A robot's wrist tilts between two cheeks. A reducer on the right carries it and fixes it sideways; this part is the pivot on the left and must leave the wrist free to shift along the axis. Distances are from the wrist centre, to the left. The cheek has a 48 mm bore from 47 to 56 mm, then a recess 69 mm across out to a pocket floor at 64. The wrist's sealed bearing, 35 mm bore, lies from 38.5 to 45.5. A cable spool 28 mm across turns inside the pivot, and cables coil over the pocket floor. The radial load is about 0.6 kN through 260° of swing. The pivot goes in from outside and must come out again for service; 400 a year.

The load is small: 0.6 kN bends the journal with less than 2 MPa. What matters is that the bearing's inner ring can slide on it without wearing it, so I turn it from C45 and not from aluminium.

The journal is 34.98 mm, a sliding fit, and its shoulder stops 0.5 mm short of the ring. The reducer alone then places the wrist. A 29 mm bore clears the spool by 0.5 mm all round and leaves a 3 mm wall.

A 68 mm flange, 8 mm thick, fills the recess flush with the pocket floor. Four M4 screws are sunk into it, so the cables slide over a flat face. Pilot and journal are turned in one chucking, because any offset between them would load the reducer.

The pilot fits closely in its bore and offers nothing to grip, so two M4 threads in the flange take jacking screws that draw the part out.

CAD program (CadQuery, mm):

```python
"""Trunnion. Its axis is z, with the wrist centre at z = 0; the brief's distances to the left run toward -z."""

import cadquery as cq

CLEARANCE = {3: 3.4, 4: 4.5, 5: 5.5, 6: 6.6, 8: 9, 10: 11, 12: 13.5}
HEAD = {3: 5.5, 4: 7, 5: 8.5, 6: 10, 8: 13, 10: 16, 12: 18}  # ISO 4762
LEAD = 0.6  # lead-in chamfer of seats and spigots
PLAY = 0.04  # off the diameter of a spigot

WRIST_HALF = 45.5
CHEEK_GAP = 47
LEFT_FLOOR = -64
BEARING_BORE = 35
BEARING_WIDTH = 7
BEARING_RACE = 38.5
BEARING_JOURNAL = BEARING_BORE - 0.02
BEARING_FLOAT = 0.5
TRUNNION_SEAT, TRUNNION_FLANGE, TRUNNION_PILOT, TRUNNION_BORE = -56, 68, 48, 29
BOLT_D, BOLT_PCD, BOLT_GRIP = 4, 58, 3.5

# flange, pilot, bearing shoulder and journal
body = (
    cq.Workplane("XY", origin=(0, 0, LEFT_FLOOR))
    .circle(TRUNNION_FLANGE / 2)
    .extrude(TRUNNION_SEAT - LEFT_FLOOR)
    .edges("%CIRCLE")
    .chamfer(LEAD)
    .faces(">Z")
    .workplane()
    .circle((TRUNNION_PILOT - PLAY) / 2)
    .extrude(-CHEEK_GAP - TRUNNION_SEAT)
    .faces(">Z")
    .edges()
    .chamfer(LEAD)
    .faces(">Z")
    .workplane()
    .circle(BEARING_RACE / 2)
    .extrude(CHEEK_GAP - WRIST_HALF - BEARING_FLOAT)
    .faces(">Z")
    .workplane()
    .circle(BEARING_JOURNAL / 2)
    .extrude(BEARING_WIDTH + BEARING_FLOAT)
    .faces(">Z")
    .edges()
    .chamfer(LEAD)
)

# bore, chamfered at both ends
body = (
    body.faces(">Z")
    .workplane()
    .hole(TRUNNION_BORE)
    .edges(cq.selectors.RadiusNthSelector(0))
    .chamfer(LEAD)
)

# cap screws, with their heads sunk in the flange
body = (
    body.faces("<Z")
    .workplane(origin=(0, 0, LEFT_FLOOR))
    .polarArray(BOLT_PCD / 2, 45, 360, 4)
    .cboreHole(CLEARANCE[BOLT_D], HEAD[BOLT_D] + 0.5, TRUNNION_SEAT - BOLT_GRIP - LEFT_FLOOR)
)

# jacking threads, tapped right through the flange
result = (
    body.faces("<Z")
    .workplane(origin=(0, 0, LEFT_FLOOR))
    .pushPoints([(BOLT_PCD / 2, 0), (-BOLT_PCD / 2, 0)])
    .hole(BOLT_D)
)
```
